The first moving section of a telescopic mast is a tube, 151 mm square outside with a 2.5 mm wall and 4 mm corner radii. It needs a foot at its lower end. Take that end as zero, on the tube's axis.

Stowed, the section stands on a ledge at -4 mm whose opening is 142 mm square, and the next section, 132 mm square, stands on our foot at +12 mm.

Two lifting belts end on the trailing face, 38 mm either side of its middle, and a safety strap ends at the middle of the leading face. Each has a steel end plate with two M5 screws, 12 mm apart sideways, at +6 mm. They pass through the tube's wall. One belt may have to lift 1.6 kN alone.

Outside the tube there are only 7 mm to the next one, and the end plates use that. We make 40 a year.

Two faces have to carry sections, and six threads have to carry the belts and the strap, so the foot is milled from 6061-T6 plate and then tapped from the sides.

A flange of 151 mm square and 4 mm thick lies flush with the tube's outside and takes the landing. Above it a spigot of 145.4 mm goes 12 mm up into the tube, with 0.3 mm of play a side and a 1 mm chamfer.

The inside is cut out to 123 mm square. That leaves the 132 mm section a ledge of 4.5 mm on each side to stand on, and a spigot wall of 11.2 mm for the M5 threads.

The belts' screws clamp end plate, tube and foot together, so the foot needs no fixing of its own. If one belt lifts alone, each of its two screws carries 1.6 / 2 = 0.8 kN. The foot itself doesn't stand proud of the tube.

The part in FreeCAD (millimetres):

```python
"""Foot 1."""

import FreeCAD as App
import Part
from FreeCAD import Vector

TUBE, TUBE_WALL, TUBE_R = [170, 151, 132, 114, 96, 78, 60], [2.5, 2.5, 2, 2, 2, 2, 2], 4  # extruded for the maker and drawn to size, within 0.25 across
LANE = [38, -8, 19, 16, -5, -8]  # how far each section's pulleys stand off the middle of their faces, so that they pass each other when stowed
FOOT_FLANGE, FOOT_SPIGOT, FOOT_RIM, FOOT_HOLLOW_R, FOOT_SCREW_Z = 4, 12, 14, 7, 6
FIT, TUBE_LEAD_IN = 0.3, 1  # a side, for what goes into or over a tube
MAIN_END_SCREWS = [(0, -6), (0, 6)]


def square(side, start, end, r):
    box = Part.makeBox(side, side, end - start, Vector(-side / 2, -side / 2, start))
    return box.makeFillet(r, [e for e in box.Edges if e.BoundBox.ZLength > 1])


def spigot_side(n):
    return TUBE[n] - 2 * (TUBE_WALL[n] + FIT)


n = 1

# Where the belts that lift section 1 end, and the arrest strap: the side in x, and y
foot_ends = [(-1, -LANE[0]), (-1, LANE[0]), (1, 0)]

flange = square(TUBE[n], -FOOT_FLANGE, 0, TUBE_R)
spigot = square(spigot_side(n), 0, FOOT_SPIGOT, TUBE_R)
top_edges = [e for e in spigot.Edges if e.CenterOfMass.z > FOOT_SPIGOT - 0.001]
spigot = spigot.makeChamfer(TUBE_LEAD_IN, top_edges)
foot = flange.fuse(spigot).removeSplitter()
foot = foot.cut(square(TUBE[n] - 2 * FOOT_RIM, -FOOT_FLANGE, FOOT_SPIGOT, FOOT_HOLLOW_R))

screws = [
    Part.makeCylinder(5 / 2, FOOT_RIM, Vector(side * TUBE[n] / 2, y + across, FOOT_SCREW_Z + up), Vector(-side, 0, 0))
    for side, y in foot_ends
    for up, across in MAIN_END_SCREWS
]
foot = foot.cut(screws).removeSplitter()

result = foot
Part.show(result)
```
